At the top of a fork mast's fixed stage, a roller on each side guides the moving stage. We need the pin that carries it, 300 a year. Take the outer face of the bracket plate as zero. The plate is 25 mm thick, with a 45 mm bore and three M8 threads on a 60 mm circle. The roller's inner ring, 40 mm bore and 28 mm wide, starts at 45.7 mm. Behind it an acetal disc, 8.4 mm thick with a 12 mm bore, slides on the rail's back at 83 mm with 0.5 mm of play. The roller presses with 13 kN, centred at 63.4 mm. Plate thickness and welded position vary by a millimetre or so, and the play must still be set at assembly. The roller and disc are already in the rail when the pin goes in from outside.

The pin has to pass through the plate, then the roller, then the disc, so its diameters step down in that order: 45, 40 and 12 mm. The step from 45 to 40 is the shoulder that locates the roller. The 40 mm seat is 28.4 mm long, which leaves the ring 0.4 mm of float before the disc. The 7 mm long spigot is 0.08 mm over the disc's bore and holds it by a light press.

An 80 mm flange takes three M8 screws. It is 8.5 mm thick and sits 1.5 mm off the plate, on a shim. Changing the shim moves shoulder, roller and disc together, and this sets the play.

The load acts 38.4 mm beyond the plate: 13 kN × 38.4 mm is 499 N m, or 56 MPa in the 45 mm shank. C45 bar carries that without heat treatment. The shoulder and the seat are turned in one chucking, so the roller runs true.

CAD program (CadQuery, mm):

```python
"""Mast pin."""

import math
import cadquery as cq


def sin(a):
    return math.sin(math.radians(a))


def cos(a):
    return math.cos(math.radians(a))


def ring(r, count, start=0):
    return [(r * cos(start + 360 * k / count), r * sin(start + 360 * k / count)) for k in range(count)]


CLEAR = {3: 3.4, 4: 4.5, 5: 5.5, 6: 6.6, 8: 9, 10: 11, 12: 13.5, 16: 17.5, 20: 22}
ROLLER_W = 28
ROLLER_BORE = 40
SPIGOT_D, SPIGOT_L = 12, 7  # on the mast pin, for the head glide
PIN_FLANGE = (80, 10)
PIN_SCREWS = ring(30, 3, 270)
SHANK_D, SHANK_L, HUB_FLOAT = 45, 45.7, 0.4  # the head roller lies between the mast pin's shoulder and its glide
MAST_PIN_L = SHANK_L + ROLLER_W + HUB_FLOAT
PIN_SHIM_T = 1.5  # under the mast pin's flange; chosen from 0.5 to 3 to suit the ear and leave 0.5 of side play


def section(*points):
    """Half the section of a round piece, as (radius, height)."""
    return cq.Workplane("XZ").polyline(points).close()


def make_flanged_pin(length, shim=0):
    r, (d, t) = ROLLER_BORE / 2 - 0.008, PIN_FLANGE
    pin = section(
        (0, -t), (d / 2 - 1, -t), (d / 2, 1 - t), (d / 2, -shim),
        (r, -shim), (r, length - 1), (r - 1, length), (0, length),
    ).revolve(360, (0, 0), (0, 1))
    screws = cq.Workplane("XY", origin=(0, 0, -t)).pushPoints(PIN_SCREWS).circle(CLEAR[8] / 2).extrude(t)
    return pin.cut(screws)


shank, r, end = SHANK_D / 2 - 0.03, SPIGOT_D / 2 + 0.04, MAST_PIN_L + SPIGOT_L
result = (
    make_flanged_pin(MAST_PIN_L, PIN_SHIM_T)
    .union(
        section(
            (0, -PIN_SHIM_T), (shank, -PIN_SHIM_T), (shank, SHANK_L - 0.6), (shank - 0.6, SHANK_L), (0, SHANK_L)
        ).revolve(360, (0, 0), (0, 1))
    )
    .union(
        section(
            (0, MAST_PIN_L), (r, MAST_PIN_L), (r, end - 1), (r - 1, end), (0, end)
        ).revolve(360, (0, 0), (0, 1))
    )
)
```
